- Holds the folded right front arm of a spray drone during transport. It is pushed in and pulled out by hand, sideways.
- Datum: middle of the arm's wear collar; x along the arm, y outboard, z up.
- The collar is 57 mm across, 44 mm long and made of soft plastic.
- The frame beam's outer face lies inboard, 70 mm from the arm's axis, turned by 8° about z. Two M4 threads in it, 16 mm apart, sit about 62 mm below the arm's axis, level with the collar's middle. The face runs from about z -98 to -25.
- The arm weighs about 6 kg, with its centre of mass 0.65 m from the hinge; the collar is 0.162 m from it. The hinge carries the weight. A sideways jolt of 1 g pulls with about 240 N.
- Sun, spray and daily hosing.
- 20,000 a year.

The arm must snap in and stay, so the cradle is a springy jaw that opens outboard. Glass-filled nylon gives the spring and stands the weather, and moulding forms jaw and bracket in one piece.

The jaw is 34 mm wide, with a 56.2 mm bore and a wall of about 3.5 mm at the tight end of its draft. It reaches 13 mm past the collar's centre. At 10 mm its throat is 53.2 mm wide, 3.8 mm less than the collar, with sloping lips to lead it in. How hard it holds has to be tried, but a rough sum already falls short of the 240 N. Damp glass-filled nylon has a modulus of about 5500 MPa, so each lip gives some 50 N per mm, or 85 N at the 1.7 mm by which the collar spreads it on average. With friction of 0.3 to 0.5, the arm comes out at about 70 to 100 N.

So the jaw alone only keeps the arm in place at rest; a 1 g jolt would throw it out. The box therefore has a moulded hook above the jaw and one below, for a 20 mm webbing strap that is buckled across the mouth and takes the 240 N. The strap runs over the clamp lug on the collar's outboard side and leaves it at about 45° to the pull, so each hook takes 240 / (2 × cos 45°) = 170 N. The hooks are 8 mm high and about 3.6 mm thick at the root. Pulled at the tip over the strap's 20 mm, they bend with 170 × 8 / (20 × 3.6² / 6) = 31 MPa, and damp glass-filled nylon breaks at about 100 MPa. They lean toward the beam, so that the strap doesn't slip off.

The strap is a piece of its own, asked of the designer of the whole aircraft: 20 mm webbing, about 180 mm from hook to hook, with a flat stainless hook of 5 mm mouth at each end, one of them on the buckle. It comes off before the arm is unfolded, and stays on the ground, away from the rotors.

Behind the jaw, a box with 3 mm walls runs back to the beam, open on one side so that the core draws out.

The arm sits well above the screws, so a pull tips the bracket outboard. A heel reaches 22 mm below them and bears on the beam: 240 × 84 / 22 = 920 N, shared by two M4 screws.

The model, in CadQuery:

```python
"""Front cradle right."""

import math
import cadquery as cq

TILT, FOLD_Y = 5.5, 228
STOWED = 8
BEAM_Y = 188
BEAM_WIDE = 26
BEAM_SLOPE = 16.7
BEAM_END = (-42, -10)
ARM_OFFSET = 20
COLLAR_X = 162
COLLAR_D = 57
CRADLE_WIDE = 34
RIB_COVE, FLOOR_COVE = 1.5, 1.2  # radii of the inside corners between walls and ribs, and on the floor
DRAFT = 0.6


def tan(angle):
    return math.tan(math.radians(angle))


def rect(x0, x1, y0, y1):
    return [(x0, y0), (x1, y0), (x1, y1), (x0, y1)]


def outline(points, at):
    """Lines through (y, z) or (y, z, corner radius), from a sharp first corner."""
    corners = [cq.Vector(p[0], p[1]) for p in points]
    path = cq.Workplane("YZ", origin=(at, 0, 0)).moveTo(corners[0].x, corners[0].y)
    for k in range(1, len(points)):
        b = corners[k]
        radius = points[k][2] if len(points[k]) > 2 else 0
        if not radius:
            path = path.lineTo(b.x, b.y)
            continue
        u = (corners[k - 1] - b).normalized()
        v = (corners[(k + 1) % len(corners)] - b).normalized()
        half = math.acos(u.dot(v)) / 2
        first = b + u * (radius / math.tan(half))
        middle = b + (u + v).normalized() * (radius / math.sin(half) - radius)
        last = b + v * (radius / math.tan(half))
        path = path.lineTo(first.x, first.y).threePointArc((middle.x, middle.y), (last.x, last.y))
    return path.close().val()


def shrunk(points, by):
    """The same outline with every side moved inward."""
    p = [cq.Vector(q[0], q[1]) for q in points]
    turn = math.copysign(1, sum(a.cross(b).z for a, b in zip(p, p[1:] + p[:1])))
    moved = []
    for k, b in enumerate(p):
        u, v = (b - p[k - 1]).normalized(), (p[(k + 1) % len(p)] - b).normalized()
        c = b + cq.Vector(-u.y - v.y, u.x + v.x) * (turn * by / (1 + u.dot(v)))
        radius = points[k][2] if len(points[k]) > 2 else 0
        moved.append((c.x, c.y, radius and max(radius - by * turn * math.copysign(1, u.cross(v).z), 0.3)))
    return moved


def pad(points, start, end, draft=DRAFT):
    """Extrudes an outline from start to end along x; it narrows by the draft."""
    far = shrunk(points, abs(end - start) * tan(draft))
    return cq.Workplane(obj=cq.Solid.makeLoft([outline(points, start), outline(far, end)], True))


def post(d, start, end, draft=DRAFT):
    """Round boss or hole along x, d across at start."""
    high = end - start
    cone = cq.Solid.makeCone(d / 2, d / 2 - high * tan(draft), high)
    return cq.Workplane(obj=cone.moved(cq.Location(cq.Plane.named("YZ", (start, 0, 0)))))


# The beam's outer face at the cradle's screws, seen from the collar of the right arm
turned = math.radians(180 - STOWED)
gap = FOLD_Y - BEAM_Y - BEAM_WIDE / 2
along = (COLLAR_X + 1.5 + gap * math.sin(turned)) / math.cos(turned)
seat = cq.Plane(
    origin=(
        1.5,
        along * math.sin(turned) + gap * math.cos(turned) - ARM_OFFSET,
        BEAM_END[1] + (along - BEAM_END[0]) * tan(BEAM_SLOPE + TILT),
    ),
    xDir=(math.cos(turned), math.sin(turned), 0),
    normal=(math.sin(turned), -math.cos(turned), 0),
)


def beyond(offset):
    """All the room on the collar's side of the seat."""
    return cq.Workplane(seat).workplane(offset=offset).rect(400, 400).extrude(200)


CRADLE_SCREWS, CRADLE_HEEL = [(-8, 0), (8, 0)], 22
# Above and below the jaw: they lean toward the beam, and hold the strap across the mouth
CRADLE_HOOKS = [[(-29, 25), (-34, 36.5, 1), (-37.4, 37.6, 1), (-35.6, 30.3, 1.5), (-41.5, 29)],
                [(-29.3, -26.9), (-41.4, -31.5), (-35.5, -32.4, 1.5), (-36.6, -39.8, 1), (-33.3, -38.6, 1)]]

# Holds the folded right arm by its collar. The origin is the collar's middle, and the beam lies toward -y and -z.
r, half = COLLAR_D / 2, CRADLE_WIDE / 2
floor = 3 - half
shape = [(-10, 21), (-80, 42), (-80, -48), (-10, -21)]
heel = seat.origin.z - CRADLE_HEEL
collar = post(COLLAR_D + 6.2, -half, half)

# The hollow between the collar and the beam
room = pad(shrunk(shape, 3), half, floor).cut(collar).intersect(beyond(3.5))
room = room.edges("not (<X or >X)").fillet(RIB_COVE)
room = room.faces("<X").edges().fillet(FLOOR_COVE)

# Heel plate, its web, the body and the collar
cradle = (
    pad(rect(-90, -50, heel, -38), -half, half)
    .cut(beyond(3.5))
    .union(pad([(-90, heel), (-60, heel), (-15, -25.5), (-15, -22), (-90, -22)], -half, floor))
    .union(pad(shape, -half, half))
    .intersect(beyond(0))
    .union(collar)
)

# Inside corners along x, then those around the web
cradle = cradle.edges(cq.selectors.BoxSelector((-5, -68, -50), (5, -15, 30))).fillet(RIB_COVE)
cradle = cradle.edges(
    cq.selectors.BoxSelector((floor - 0.1, -66, -80), (floor + 0.1, -64, -50))
    + cq.selectors.BoxSelector((floor - 0.1, -66, -50), (floor + 0.1, -10, -20))
).fillet(FLOOR_COVE)

cradle = cradle.cut(room)
for hook in CRADLE_HOOKS:
    cradle = cradle.union(pad(hook, -half, half))

# The collar's seat and the jaw's mouth
mouth = [(0, 1.9 - r), (10, 1.9 - r), (13, -r), (13, -r - 9), (40, -r),
         (40, r), (13, r + 9), (13, r), (10, r - 1.9), (0, r - 1.9)]
cradle = cradle.cut(post(COLLAR_D - 0.8, -half, half, -DRAFT)).cut(pad(mouth, -half, half, -DRAFT))

# Screw holes
screws = cq.Workplane(seat).workplane(offset=-1).pushPoints(CRADLE_SCREWS).circle(4.5 / 2).extrude(4.5)

result = cradle.cut(screws)
```
